In a toggle latch, an M5 stainless rod pushes on a hand lever through a small cross-piece. That cross-piece is yours.

Its centre is the datum. It turns in two aligned 11 mm bores in the lever's anodised aluminium cheeks, which are 15.4 apart inside and 22 outside, and it must not stand proud of them. The rod crosses its axis squarely at the centre. Nuts 8 across flats bear on it from both sides.

The rod pushes with 1.2 kN when the latch is shut. As the latch opens, the piece turns by about 85° in the lever, by hand and a few times a day. It gets wet and is not greased. Make 400 a year.

Wet, ungreased and pressed against aluminium, the pin should not rust, so it is stainless 303, which also turns and drills easily. It is a turned piece, then milled and cross-drilled.

The diameter is 10.95, which leaves 0.05 to turn in the bores. The length of 22 ends flush with the cheeks, and both ends are chamfered.

Two flats, 7.4 apart and 11 long, give the nuts square seats. A nut measures 9.2 over its corners, so it can turn on them. The rod's hole is 5.2.

The weakest section is at that hole. With 600 N at each cheek, 9.35 from the centre, the moment is 5.6 N m. On about 37 mm³ that gives 150 MPa, below the yield of 303.

The model, in FreeCAD:

```python
"""Trunnion. Turns in the lever. The rod passes through it between two nuts, which set its push to about 1.2 kN."""

import FreeCAD as App
import Part
from FreeCAD import Vector

LEAD_IN = 0.4
LEVER_W = 22
TRUNNION_D = 11
TRUNNION_FLAT = 3.7
TRUNNION_FLAT_L = 11
TRUNNION_HOLE = 5.2
TRUNNION_PLAY = 0.05


def rod(d, start, end):
    """A cylinder between two points."""
    way = Vector(*end) - Vector(*start)
    return Part.makeCylinder(d / 2, way.Length, Vector(*start), way)


trunnion = Part.makeCylinder((TRUNNION_D - TRUNNION_PLAY) / 2, LEVER_W, Vector(0, 0, -LEVER_W / 2))
trunnion = trunnion.makeChamfer(LEAD_IN, [e for e in trunnion.Edges if isinstance(e.Curve, Part.Circle)])
for x in (-TRUNNION_FLAT - TRUNNION_D, TRUNNION_FLAT):
    corner = Vector(x, -TRUNNION_D / 2, -TRUNNION_FLAT_L / 2)
    trunnion = trunnion.cut(Part.makeBox(TRUNNION_D, TRUNNION_D, TRUNNION_FLAT_L, corner))
trunnion = trunnion.cut(rod(TRUNNION_HOLE, (-TRUNNION_D, 0, 0), (TRUNNION_D, 0, 0)))

result = trunnion.removeSplitter()
Part.show(result)
```
